- Fills the gap in a snake robot's skin at a hinge, so that ladder rungs slide across while it bends ±90°.
- Datum: hinge axis z, x aft, origin at mid-body.
- It sits on an actuator's nose, 28.5 mm wide in y and 34 mm high in z, which ends at x = 11.25. Discs 20.5 mm across turn in its z faces; bracket arms pass at z = ±19.
- The following skin swings round it with a hollow ball face of 28.5 mm radius, and passes over the z faces from z = ±18 outward.
- The leading skin has five teeth on each y side, 2 mm wide, at z = 0, ±5 and ±10, ending at x = −9.2. Their undersides lie at y = 16.25, with a cross groove up to y = 17.7 between x = −18.2 and −14.8; ahead of the groove they lie at y = 14.25. The teeth need steadying sideways, and they alone hold this part on.
- Ahead of x = −9, other skin begins at z = ±14.
- 53 N on any spot; up to 60 °C; 72 a year.

Any shape turned about the hinge axis keeps the same gap at every angle. The hollow face that swings round this one is a ball, so the outside is a sphere of 28 mm radius, 0.5 mm inside the swinging skin. I slice it at z = ±17, flush with the actuator, 1 mm clear of the skin that passes over it and 2 mm clear of the arms.

It is hollow: 2 mm of skin, 1.6 mm flats, and a pocket with 0.2 mm round the nose.

Two feet run forward under the teeth. Each carries a bar from x = −18 to −15, which stands in the teeth's cross groove and so keeps the knuckle from sliding off. Notches 2.3 mm wide in the bar take the 2 mm teeth, and lugs 2 mm long stand between the tips. A rung can then push a tooth sideways by 0.15 mm against the knuckle, and by 0.3 mm in all, since only the other teeth hold the knuckle sideways, with the same play. The feet stop at z = ±13.8, short of the other skin.

ABS stands the 60 °C. Printed on one flat side, it has layers that run round the ball and along the feet.

The model, in build123d:

```python
"""Knuckle. A hollow slice of a ball on the servo's nose. Each of its two feet has a row of lugs and a notched bar, which hold the long teeth."""

from build123d import *

LINK = 70
BODY_R = 28
WALL = 2
RIB = 1.6
FIT = 0.2  # between a shell and what it lies on
LEAD_IN = 0.3
FAR = 200  # length of a cut that goes through everything
SERVO_W = 28.5
SERVO_H = 34
SERVO_NOSE = 11.25
SLOT, TOOTH = 3, 2
COMB_PITCH = SLOT + TOOTH
LONG_SLOTS = (31, 30, 28)  # roots from the axis, from the middle pair outward
KNUCKLE_FROM = LINK - 9
BAR, BAR_TOP = (LINK - 18, LINK - 15), 21  # crosses under the long teeth
BAR_SILL, LUG_L, TOOTH_PLAY = 17.5, 2, 0.15  # each long tooth stands in a notch of the bar, and its tip between two lugs
EAR_R = 14
SIDES = (1, -1)


def block(x, y, z, mode=Mode.SUBTRACT):
    """A box between two values of each coordinate."""
    with Locations(tuple(sum(span) / 2 for span in (x, y, z))):
        Box(*(abs(b - a) for a, b in (x, y, z)), mode=mode)


def about(half):
    return -half, half


def both_sides(half):
    """An outline from its points on one side of the spine."""
    return [*half, *((x, -y) for x, y in reversed(half))]


beside, nose = SERVO_W / 2 + FIT, SERVO_NOSE + FIT
front, (bar_from, bar_to) = KNUCKLE_FROM - LINK, (x - LINK for x in BAR)
with BuildPart() as knuckle:
    Sphere(BODY_R)
    with BuildSketch(Plane.XY):  # seen along the axis
        Polygon(*both_sides([(FAR, FAR), (front - LUG_L, FAR), (front - LUG_L, beside + RIB), (bar_to, beside + RIB), (bar_to, BAR_TOP), (bar_from, BAR_TOP),
                             (bar_from, beside + LEAD_IN), (bar_from + LEAD_IN, beside), (nose, beside)]), align=None)
    extrude(amount=SERVO_H / 2, both=True, mode=Mode.INTERSECT)
    for side in SIDES:  # the feet stop short of the other skin, which begins at z = EAR_R on each side
        block((-FAR, front), about(FAR), (side * (EAR_R - FIT), side * FAR))
    for k in range(1 - len(LONG_SLOTS), len(LONG_SLOTS)):  # a notch for each tooth
        notch = [k * COMB_PITCH + z for z in about(TOOTH / 2 + TOOTH_PLAY)]
        for side in SIDES:
            block((-FAR, bar_to), (side * BAR_SILL, side * FAR), notch)
            block((bar_to, front), (side * (beside + RIB), side * FAR), notch)
    with BuildPart(mode=Mode.SUBTRACT):
        Sphere(BODY_R - WALL)
        block((front + RIB, FAR), about(FAR), about(SERVO_H / 2 - RIB), Mode.INTERSECT)

result = knuckle.part
```
